This is the body of a palletizing robot's wrist. It hangs on the arm's tip, is kept level by a rod, and carries the tool's drive. From the pivot axis and the arm's middle plane: the tip is 224 mm wide and swings between the bearings, two 32008 taper rollers (68 mm outside) whose outer rings bear at ±128 mm. Each needs a 76 mm opening outside for its nut and cap, and a 62 mm seal inside. The tool axis is 260 mm ahead. Its reducer (150 mm pilot, eight M8 on 166) mounts from below at 178 mm down, its motor (80 mm pilot, M8 at ±51) from above at 128 down. The rod's eye is at 341 ahead, 292 up, 185 mm to the right, on a 42 mm pin gripped over 41. A hose bracket is screwed on from the front, 364 ahead and 140 to the right, by two M8 at 168 and 208 up. An 8 mm reamed hole, 365 ahead on the middle plane and 168 down, takes the pin of the gauge that sets the tool axis to zero. Loads: 180 kg on the tool axis and 4 kN in the rod, both doubled in hard stops, and 1.5 kN m of tool torque. IP67. 400 a year.

The housing must straddle the arm, reach up to the rod and hold the drive in front. That suits one ductile iron casting, made in a core package and milled from four sides.

On the right, a 44 mm thick upright joins the pivot, the rod's pin and the drive in one plate, because the rod's pull and the load's moment meet there. It is pocketed 19 mm from outside. The left side carries no rod, so a curved arm from the second bearing to the drive is enough.

The ears' inner faces stand 232 mm apart, 4 mm clear of the tip on each side. Each ear is bored from outside in steps of 76, 68 and 62 mm for cap, bearing and seal, and the bearing seats are ground in one holding. A 210 mm drum holds the reducer below and the motor above on concentric pilots. Two plugged ports let grease in and out.

CAD program (CadQuery, mm):

```python
"""Wrist housing."""

import math
import cadquery as cq

TOOL_OUT = 260
FRONT_PIN = (341, 292)
UPPER_ROD_Y = -185
TIGHT = 0.05
STOCK, DRAFT, LEAD_IN = 3, 1.5, 0.8
TOOLING_HOLE = 8  # the castings are screwed to the machine's plate through these
PITCH = {8: 1.25}
X, Y, Z = cq.Vector(1, 0, 0), cq.Vector(0, 1, 0), cq.Vector(0, 0, 1)
SIDES = (1, -1)

PIN_SEAT = 42
PIN_HEAD = 50
PIN_CORE = 34
LINK_GRIP = 41
PIN_Y = UPPER_ROD_Y + 20

CASE_AT, CASE_COUNT = 83, 8
MOTOR_PILOT, MOTOR_BOLT = 80, 51
WRIST_BEARING = (40, 68, 19)

WRIST_SEAT, WRIST_EAR, NUT_ROOM_D, NUT_ROOM_Y = 128, 172, 76, 146  # room for the socket that sets the nut
WRIST_IN, UPRIGHT_OUT, GEARBOX_D, GEARBOX_Z, MOTOR_6_Z = 116, 162, 210, -178, -128
UPRIGHT = [(0, 0, 43), (140, -120, 30), (296, -134, 16), (407, 206, -56), (*FRONT_PIN, 48), (92, 50, -44)]
UPRIGHT_POCKET = [(162, -124, 16), (282, -124, 16), (330, 182, 16), (278, 202, 16), (162, 14, 30)]
WRIST_ARM = [(0, 0, 43), (165, -140, 30), (318, -150, 16)]
WRIST_ARM_PLAN = [(-60, WRIST_IN + 2, 0), (90, WRIST_IN + 2, 60), (200, 72, 60), (350, 72, 0), (350, 88, 0), (215, 112, 90), (70, 166, 90), (-60, 166, 0)]
BRACKET_X = 364


def polar(r, angle, centre=(0, 0)):
    return centre[0] + r * math.cos(math.radians(angle)), centre[1] + r * math.sin(math.radians(angle))


def outline(plane, points):
    """A closed wire through corners (x, y, radius)."""
    spots, arcs = [cq.Vector(x, y) for x, y, _ in points], []
    for k, (_, _, r) in enumerate(points):
        here = spots[k]
        if not r:
            arcs.append([here.toTuple()[:2]])
            continue
        back, ahead = (spots[k - 1] - here).normalized(), (spots[(k + 1) % len(spots)] - here).normalized()
        half = back.getAngle(ahead) / 2
        arc = (here + back * (r / math.tan(half)), here + (back + ahead).normalized() * (r / math.sin(half) - r), here + ahead * (r / math.tan(half)))
        arcs.append([p.toTuple()[:2] for p in arc])
    return joined(plane, arcs)


def belt(plane, circles):
    """A closed wire that wraps circles (x, y, radius) anticlockwise; a negative radius is a hollow."""
    normals = []
    for (x, y, r), (u, v, s) in zip(circles, circles[1:] + circles[:1]):
        normals.append(math.degrees(math.atan2(v - y, u - x) - math.acos((r - s) / math.hypot(u - x, v - y))))
    arcs = []
    for k, (x, y, r) in enumerate(circles):
        sweep_angle = (normals[k] - normals[k - 1]) % math.copysign(360, r)
        arcs.append([polar(r, normals[k - 1] + sweep_angle * t, (x, y)) for t in (0, 0.5, 1)])
    return joined(plane, arcs)


def joined(plane, arcs):
    wire = plane.moveTo(*arcs[0][0])
    for k, arc in enumerate(arcs):
        if k:
            wire = wire.lineTo(*arc[0])
        if len(arc) > 1:
            wire = wire.threePointArc(arc[1], arc[2])
    return wire.close()


def side(y):
    """The plane of a side view, x forward and z up."""
    return cq.Workplane("XZ", origin=(0, y, 0))


def round_bar(d, at, along, length):
    return cq.Solid.makeCylinder(d / 2, length, cq.Vector(at), along)


def boss(d, point, y0, y1, taper=DRAFT):
    """A drafted boss that is d across at y1."""
    length = abs(y1 - y0)
    root = d / 2 + length * math.tan(math.radians(taper))
    return cq.Solid.makeCone(root, d / 2, length, cq.Vector(point[0], y0, point[1]), Y * math.copysign(1, y1 - y0))


def turned(points, at, along):
    """A body of revolution through (radius, depth), set at a point and looking along a direction."""
    body = cq.Workplane("XZ").polyline(points).close().revolve(360, (0, 0, 0), (0, 1, 0))
    return body.val().moved(cq.Location(cq.Plane(origin=at, normal=along)))


def bored(at, along, d, depth):
    """An H7 seat with a lead-in, from the finished face at `at`."""
    r = d / 2
    return turned([(0, 0), (0, depth), (r, depth), (r, LEAD_IN), (r + LEAD_IN, 0)], at, along)


def drilled(at, along, d, depth, sunk=False):
    """A drilled or reamed hole, countersunk where its mouth stays open to the hand."""
    r = d / 2
    mouth = [(r, LEAD_IN), (r + LEAD_IN, 0)] if sunk else [(r, 0)]
    return turned([(0, 0), (0, depth + r / math.tan(math.radians(59))), (r, depth), *mouth], at, along)


def tapped(at, along, size, threaded, pitch=None, depth=None):
    pitch = pitch or PITCH[size]
    depth = depth or threaded + 3 * pitch
    r = round(size - pitch, 1) / 2
    tip = depth + r / math.tan(math.radians(59))
    return turned([(0, 0), (0, tip), (r, depth), (r, threaded), (size / 2, threaded), (size / 2, 0)], at, along)


def port(at, along, depth):
    """For a taper plug DIN 906 M12 x 1.5."""
    return tapped(at, along, 12, 14, 1.5, depth)


def cut_all(body, tools):
    return body.newObject([body.val().cut(*tools).clean()])


# the casting
upright = belt(side(-WRIST_IN - 2), UPRIGHT).extrude(UPRIGHT_OUT - WRIST_IN - 2).faces("|Y").edges().fillet(7)
pocket = outline(side(-UPRIGHT_OUT - 1), UPRIGHT_POCKET).extrude(-(UPRIGHT_OUT + 1 - 143), taper=22).faces(">Y").edges().fillet(5)

arm_plan = outline(cq.Workplane("XY"), WRIST_ARM_PLAN).extrude(300, both=True)
arm = belt(side(200), WRIST_ARM).extrude(150).intersect(arm_plan).edges("not(|Y or |Z)").fillet(6)

ear = (
    side(WRIST_EAR + STOCK).circle(45).extrude(WRIST_EAR + STOCK - WRIST_IN)
    .faces(">Y").edges().chamfer(STOCK + 1)
    .faces("<Y").edges().chamfer(1)
)

gearbox = (
    cq.Workplane("XY", origin=(TOOL_OUT, 0, GEARBOX_Z - STOCK))
    .circle(GEARBOX_D / 2).extrude(MOTOR_6_Z - 4 - GEARBOX_Z + STOCK)
    .faces(">Z").edges().fillet(8)
    .faces("<Z").edges().chamfer(STOCK + 1)
)

floor = (
    outline(cq.Workplane("XY", origin=(0, 0, -160)), [(116, -135, 12), (300, -135, 12), (300, 0, 12), (200, 100, 12), (116, 124, 12)])
    .extrude(22)
    .faces("|Z").edges().fillet(5)
)

motor_pad = (
    cq.Workplane("XY").box(128, 128, 10 + STOCK, centered=(True, True, False))
    .edges("|Z").fillet(8)
    .faces(">Z").edges().chamfer(STOCK + 1)
    .translate((TOOL_OUT, 0, MOTOR_6_Z - 10))
)

# pad for the hose bracket
bracket_pad = cq.Workplane("XY").box(BRACKET_X - 334, 28, 74, centered=False).edges("|Z").fillet(3).translate((334, -154, 152))

housing = (
    upright.cut(pocket)
    .union(arm)
    .union(ear)
    .union(ear.mirror("XZ"))
    .union(boss(80, FRONT_PIN, -150, PIN_Y - STOCK))
    .union(gearbox)
    .union(floor)
    .union(motor_pad)
    .union(bracket_pad)
)

# the cored rooms
pin_floor = PIN_Y + LINK_GRIP + STOCK
rooms = [
    turned([(0, -200), (72, -200), (72, -154), (62, -154), (62, -143), (37, -143), (37, -110), (0, -110)], (TOOL_OUT, 0, 0), Z),
    *(round_bar(56, (0, s * 100, 0), Y * s, 90) for s in SIDES),
    round_bar(PIN_CORE, (FRONT_PIN[0], PIN_Y - 15, FRONT_PIN[1]), Y, pin_floor - PIN_Y + 15),
    boss(PIN_HEAD + 7, FRONT_PIN, -100, pin_floor, 3),
]
housing = cut_all(housing, rooms)

# milled faces and seats
motor_face = cq.Workplane("XY").box(134, 134, STOCK, centered=(True, True, False)).edges("|Z").fillet(12).translate((TOOL_OUT, 0, MOTOR_6_Z))
cuts = [
    round_bar(GEARBOX_D + 6, (TOOL_OUT, 0, GEARBOX_Z - STOCK), Z, STOCK),
    bored((TOOL_OUT, 0, GEARBOX_Z), Z, 150, 20),
    motor_face.val(),
    bored((TOOL_OUT, 0, MOTOR_6_Z), Z * -1, MOTOR_PILOT, 18),
]
for s in SIDES:
    inward = Y * -s
    cuts += [
        round_bar(98, (0, s * (WRIST_EAR + STOCK), 0), inward, STOCK),
        bored((0, s * WRIST_EAR, 0), inward, NUT_ROOM_D, WRIST_EAR - NUT_ROOM_Y),
        bored((0, s * NUT_ROOM_Y, 0), inward, WRIST_BEARING[1] - TIGHT, NUT_ROOM_Y - WRIST_SEAT),
        bored((0, s * WRIST_SEAT, 0), inward, 62, 13),
    ]
# levelling pin
cuts += [
    round_bar(90, (FRONT_PIN[0], PIN_Y - STOCK, FRONT_PIN[1]), Y, STOCK),
    bored((FRONT_PIN[0], PIN_Y, FRONT_PIN[1]), Y, PIN_SEAT, LINK_GRIP + STOCK),
    round_bar(PIN_HEAD + 4, (FRONT_PIN[0], PIN_Y + LINK_GRIP, FRONT_PIN[1]), Y, STOCK + 1),
]
housing = cut_all(housing, cuts)

# drilled, reamed and tapped holes
case_screws = [polar(CASE_AT, (k + 0.5) * 360 / CASE_COUNT, (TOOL_OUT, 0)) for k in range(CASE_COUNT)]
holes = [
    *(drilled((x, -143, z), Y, TOOLING_HOLE, 28, sunk=True) for x, z in ((190, 15), (295, 165), (255, -95))),
    *(drilled((x, y, -138), Z * -1, TOOLING_HOLE, 30) for x, y in ((132, 82), (132, 50), (132, -50), (132, -104), (186, -104))),
    *(tapped((x, y, GEARBOX_Z), Z, 8, 17) for x, y in case_screws),
    *(tapped((TOOL_OUT + a * MOTOR_BOLT, b * MOTOR_BOLT, MOTOR_6_Z), Z * -1, 8, 15) for a in SIDES for b in SIDES),
    *(tapped((BRACKET_X, -140, z), X * -1, 8, 15) for z in (168, 208)),
    # grease in and out
    port((TOOL_OUT + GEARBOX_D / 2, 0, -149), X * -1, 50),
    port((116, 0, -149), X, 89),
    # gauge hole
    drilled((TOOL_OUT + GEARBOX_D / 2, 0, -168), X * -1, 8, 16, sunk=True),
]
result = cut_all(housing, holes)
```
